- Padding of the wearer's left shoulder strap (right as seen from the front) of a back exoskeleton, between a 1.5 mm nylon face and a 0.6 mm mesh lining. Both are laminated to it, and edge tape is stitched round all three.
- Datum: the padding's lower end behind the shoulder, which has no edge tape and where the nylon face runs on for another 65 mm; u along the strap, v outward from its middle.
- The top of the shoulder lies at u = 200.
- A buckle for 25 mm webbing sits on the face with its bar at u = 472, v = 28, turned 12 degrees outward. It is 37.5 mm long with its tab and points down the strap, toward the wearer's side.
- Load: about 40 N of strap pull, carried by the nylon face; the padding only spreads the pressure.
- It must bend over the shoulder without a hard fold.
- Outdoors, -20 to 50 °C. 2,000 a year.

The nylon face takes the pull, so this layer needs only to be soft. Sheet foam, 7.4 mm thick, brings foam and lining to 8 mm and still curves over the shoulder.

A strap pulling 40 N on both sides of the shoulder presses with at most 80 N. Where 200 mm of the pad goes half round the shoulder, it spans 127 mm across, and 80 N on 127 x 58 mm is about 0.011 MPa. Pack straps can be borne for hours up to about 0.014 MPa, so 58 mm is comfortable.

The strip is straight and of full width for the first 300 mm, across the back and the top of the shoulder. From there it curves outward and narrows to 47 mm. Its tip, at about u = 504, ends with its middle 24 mm outward, so that foam lies under most of the buckle and the edge leads toward the wearer's side instead of across the chest.

Tip corners have a 20 mm radius, which the edge tape can follow without puckering. The blank is die-cut flat and takes its curve when worn.

The part in CadQuery (millimetres):

```python
"""Right shoulder foam, right as seen from the front.

The outline is drawn flat in the brief's u and v. The solid lies curved, as on the product: x across, y backward, z up,
with the middle of its lower end, on the outer face, at (60, -5, 497)."""

import math
import cadquery as cq

POST_H = 13
MESH_T = 0.6  # the facing of a foam pad
SHOULDER_PAD_T, SHOULDER_TOP_U, SHOULDER_FLAT = 8, 200, 38
SHOULDER_PAD = [(0, -29, 3), (357, -29, 300), (506, 1, 20), (500, 48, 20), (357, 25, 200), (307, 29, 200), (0, 29, 3)]
SHOULDER_LIE = 60, 497, 21, 40, 20, (109, 24, -8), (49, 32, -3)
HALF_WIDTH = 29  # of the straight strap, where all the folds are
REACH = 60  # half the width of the tools, beyond the pad on both sides
SPLINE_STEPS = 24


def sin(angle):
    return math.sin(math.radians(angle))


def cos(angle):
    return math.cos(math.radians(angle))


def tan(angle):
    return math.tan(math.radians(angle))


UPPER_Y = -POST_H
LOW, HIGH = MESH_T - SHOULDER_PAD_T, 0


def fold_length(angle, radius, skew):
    """The length of a fold along u."""
    return radius * math.radians(angle) / cos(skew)


def fold_axes(skew):
    """The ways across a fold and along its hinge, in the flat pattern."""
    return cq.Vector(cos(skew), sin(skew), 0), cq.Vector(-sin(skew), cos(skew), 0)


def outline(corners):
    """A polygon whose corners (x, y, radius) are rounded."""
    sketch = cq.Workplane("XY", origin=(0, 0, LOW))
    for k, (x, y, radius) in enumerate(corners):
        corner = cq.Vector(x, y, 0)
        x0, y0, _ = corners[k - 1]
        x1, y1, _ = corners[(k + 1) % len(corners)]
        before = (cq.Vector(x0, y0, 0) - corner).normalized()
        after = (cq.Vector(x1, y1, 0) - corner).normalized()
        half = math.degrees(before.getAngle(after)) / 2
        start = corner + before * (radius / tan(half))
        middle = corner + (before + after).normalized() * (radius / sin(half) - radius)
        end = corner + after * (radius / tan(half))
        sketch = sketch.lineTo(start.x, start.y) if k else sketch.moveTo(start.x, start.y)
        sketch = sketch.threePointArc((middle.x, middle.y), (end.x, end.y))
    return sketch.close()


def flat_run(pad, begin, end):
    """The part of the flat pad between two fold lines (u, skew)."""
    (u0, skew0), (u1, skew1) = begin, end
    strip = (
        cq.Workplane("XY")
        .polyline([
            (u0 + REACH * tan(skew0), -REACH),
            (u1 + REACH * tan(skew1), -REACH),
            (u1 - REACH * tan(skew1), REACH),
            (u0 - REACH * tan(skew0), REACH),
        ])
        .close()
        .extrude(20, both=True)
    )
    return pad.intersect(strip).val()


def fold_side(v, u, angle, radius, skew):
    """The face that trims a fold along the strap's edge at v."""
    across, hinge = fold_axes(skew)
    edges = []
    for h in (LOW - 1, HIGH + 1):
        points = []
        for k in range(-1, SPLINE_STEPS + 2):
            turn = angle * k / SPLINE_STEPS
            shift = (v - radius * math.radians(turn) * sin(skew)) / cos(skew)
            points.append(
                cq.Vector(u, 0, (radius + h) * cos(turn) - radius)
                + across * ((radius + h) * sin(turn))
                + hinge * shift
            )
        edges.append(cq.Edge.makeSpline(points, parameters=[k / SPLINE_STEPS for k in range(len(points))]))
    return cq.Face.makeRuledSurface(*edges)


def round_fold(u, angle, radius, skew):
    """A round fold toward the wearer, trimmed to the strap's width."""
    across, hinge = fold_axes(skew)
    sector = (
        cq.Workplane(cq.Plane(cq.Vector(u, 0, 0), hinge, across))
        .moveTo(0, (LOW + HIGH) / 2)
        .rect(2 * REACH, HIGH - LOW)
        .revolve(angle, (0, -radius), (1, -radius))
    )
    sides = [fold_side(v, u, angle, radius, skew) for v in (-HALF_WIDTH, HALF_WIDTH)]
    pieces = sector.val().split(*sides).Solids()
    return sorted(pieces, key=lambda piece: piece.Center().y)[1]


def fold_turn(u, angle, radius, skew):
    """The move that takes the flat pattern beyond a fold to its place."""
    across, hinge = fold_axes(skew)
    centre = cq.Vector(u, 0, -radius)
    width = radius * math.radians(angle)
    return (
        cq.Location(centre)
        * cq.Location(cq.Vector(0, 0, 0), hinge, angle)
        * cq.Location(centre * -1 - across * width)
    )


pad = outline(SHOULDER_PAD).extrude(HIGH - LOW)

# up the back, over the shoulder and down the chest; h points away from the wearer
x, z, lean, rise, tip, back, front = SHOULDER_LIE
folds = [
    (rise, tip, 60, 0),
    (SHOULDER_TOP_U - SHOULDER_FLAT / 2 - fold_length(*back), *back),
    (SHOULDER_TOP_U + SHOULDER_FLAT / 2, *front),
]

place = cq.Location(cq.Plane((x, UPPER_Y + SHOULDER_PAD_T, z), (sin(lean), 0, cos(lean)), (0, 1, 0)))
begin = (-10, 0)
pieces = []
for u, angle, radius, skew in folds:
    pieces.append(flat_run(pad, begin, (u, skew)).moved(place))
    pieces.append(round_fold(u, angle, radius, skew).moved(place))
    place = place * fold_turn(u, angle, radius, skew)
    begin = (u + fold_length(angle, radius, skew), skew)
pieces.append(flat_run(pad, begin, (600, 0)).moved(place))

result = cq.Workplane(obj=pieces[0])
for piece in pieces[1:]:
    result = result.union(cq.Workplane(obj=piece), clean=False, glue=True, tol=1e-5)
```
